Ten of these in each switch, a million a year, push contact bridges open. Datum: the cam's axis, and the front face of the deck as z = 0.

The cam's disc, z 4.3 to 7.3, holds the nose at y = 7.5 when open. In the closed position the nose must come in to 5.5 without touching the cam, which is then at 4.9.

The bridge is copper, 14.6 long across, 5.2 wide, centred on z = 5.8, and 1 thick. Its underside is at y = 17.6 when open. It must lie loosely, so that both ends seat. Two springs, Ø4 at x = ±4.8, press on its outer face with 3.8 N each, against a wall at y = 21.2. Nothing in the deck stops them sliding to the rear, so this part should.

The guide is 2.9 wide at the rear, about 2.65 at its floor, and spans z 1.8 to 13. Warm, live surroundings; bridge, part and springs are fitted from behind.

Clearance in the guide is small, so the material must not swell. PBT-GF30 V0 takes up little water, resists the contact's warmth and is flame-retardant.

The body is a plate 2.4 mm wide, 10.9 long in the guide and 13.3 from nose to top. It ends at y = 20.8, short of the wall. The nose is a full 1.2 mm radius and rides the cam with 2 x 3.8 = 7.6 N.

A slot 1.2 mm high takes the 1 mm bridge with play, so the springs can seat both its ends. The slot is open to the front, so the follower slips over the bridge from behind; 4.3 mm of solid spine remains behind it.

Two arms, 1.5 mm thick, reach 5.2 mm out on each side, just behind the springs, and keep them in place. The mould opens across the plate, which forms slot and arms without slides.

The model, in CadQuery:

```python
"""Follower. From the tip of its nose, at the front edge."""

import cadquery as cq

DRAFT = 0.6  # degrees, on moulded walls
PLAY = 0.15  # a side, in bearings, and between moulded walls and what they hold
SLIP = 0.1  # a side, in seats and in the shaft's bearings
PITCH = 13
FLOOR = 1.8
SCREW_Z = 8.8
CAM_HIGH = 7.5
STRIP_T = 1
TERMINAL_W = 11.2
LEG_Y = 13.4
TIP_H = 0.6
LIFT = 2
BRIDGE_W = 5.2
BRIDGE_Y = LEG_Y + STRIP_T + 2 * TIP_H + LIFT  # its underside at OFF
CONTACT_Z = SCREW_Z - (TERMINAL_W - BRIDGE_W) / 2  # deep in the deck, for 6.3 of creepage through its seam
FOLLOWER_T = 2.4
FOLLOWER_TOP = 20.8
KEEPER_L, KEEPER_T = 5.2, 1.5  # the follower's arms behind the springs
SEAT_Y = 21.2
CONTACT_SPRING = dict(wire=0.35, outer=4, active_coils=3.3, free_length=6.7, fitted_length=SEAT_Y - BRIDGE_Y - STRIP_T)
KEEPER_Z = CONTACT_Z + CONTACT_SPRING["outer"] / 2 + PLAY

front_z, top, slot = FLOOR + PLAY, FOLLOWER_TOP - CAM_HIGH, STRIP_T + 2 * SLIP
keeper_w = FOLLOWER_TOP - BRIDGE_Y - slot

follower = (
    cq.Workplane("XY")
    .moveTo(-FOLLOWER_T / 2, FOLLOWER_T / 2)
    .threePointArc((0, 0), (FOLLOWER_T / 2, FOLLOWER_T / 2))
    .lineTo(FOLLOWER_T / 2, top)
    .lineTo(-FOLLOWER_T / 2, top)
    .close()
    .extrude(PITCH - PLAY - front_z)
)
keeper = (
    cq.Workplane("YZ", origin=(FOLLOWER_T / 2, 0, 0))
    .center(top - keeper_w / 2, KEEPER_Z - front_z + KEEPER_T / 2)
    .rect(keeper_w, KEEPER_T)
    .extrude(KEEPER_L, taper=DRAFT)
)
bridge_slot = (
    cq.Workplane("XY")
    .box(FOLLOWER_T, slot, CONTACT_Z + BRIDGE_W / 2 + PLAY - front_z, centered=(True, False, False))
    .translate((0, BRIDGE_Y - CAM_HIGH, 0))
)

result = follower.union(keeper).union(keeper.mirror("YZ")).cut(bridge_slot)
```
